- The bar on which one side of a crop-spraying drone stands and lands.
- Datum: the bar's middle.
- Two leg fittings hold it, centred at 75 mm either side. Each is 32 mm long with a 16.2 mm round bore, and has a 3.3 mm hole underneath, at its middle.
- Three foam sleeves meet the ground, centred at 0 and at 200 mm either side. They are 106 mm long, with a 14 mm bore that stretches over the bar.
- Worst load: the whole drone lands on this side at 3 g, 853 N, shared by the three sleeves.
- Mud, wet crops, spray chemicals.
- 400 needed a year, two per drone.

The fittings' bores set the outside at 16 mm, so the wall and the length are what I choose. Drawn 6061-T6 tube is light and stands the wet. It only has to be sawn and drilled in a jig.

In the worst landing each sleeve takes 284 N. The outer ones push up 125 mm from the fittings' middles, which bends the bar by 35.5 N m just where a hole is drilled on the stretched side. With a 1.5 mm wall that gives about 195 MPa, under the 240 MPa yield. A 1 mm wall would reach about 265 MPa and stay bent.

The two 3.3 mm holes go through the lower wall only, 75 mm either side of the middle, so the upper wall stays whole. The outer sleeves end 253 mm from the middle. At 520 mm long the bar reaches 7 mm past them, so they keep their full grip.

The part in CadQuery (millimetres):

```python
"""Skid, drawn upright from one end at z = 0: the bar's middle lies at z = 260, and its underside faces +Y."""

import cadquery as cq

SKID_D = 16
SKID_WALL = 1.5
SKID_LENGTH = 520
LEG_Y = 75
RIVET_HOLE = 3.3
SIDES = (1, -1)

SKID_HOLES = [(0, SKID_LENGTH / 2 + s * LEG_Y) for s in SIDES]

body = (
    cq.Workplane("XY")
    .circle(SKID_D / 2)
    .circle(SKID_D / 2 - SKID_WALL)
    .extrude(SKID_LENGTH)
)

# rivet holes through the underside wall only
holes = (
    cq.Workplane("XZ")
    .pushPoints(SKID_HOLES)
    .circle(RIVET_HOLE / 2)
    .extrude(-SKID_D)
)

result = body.cut(holes)
```
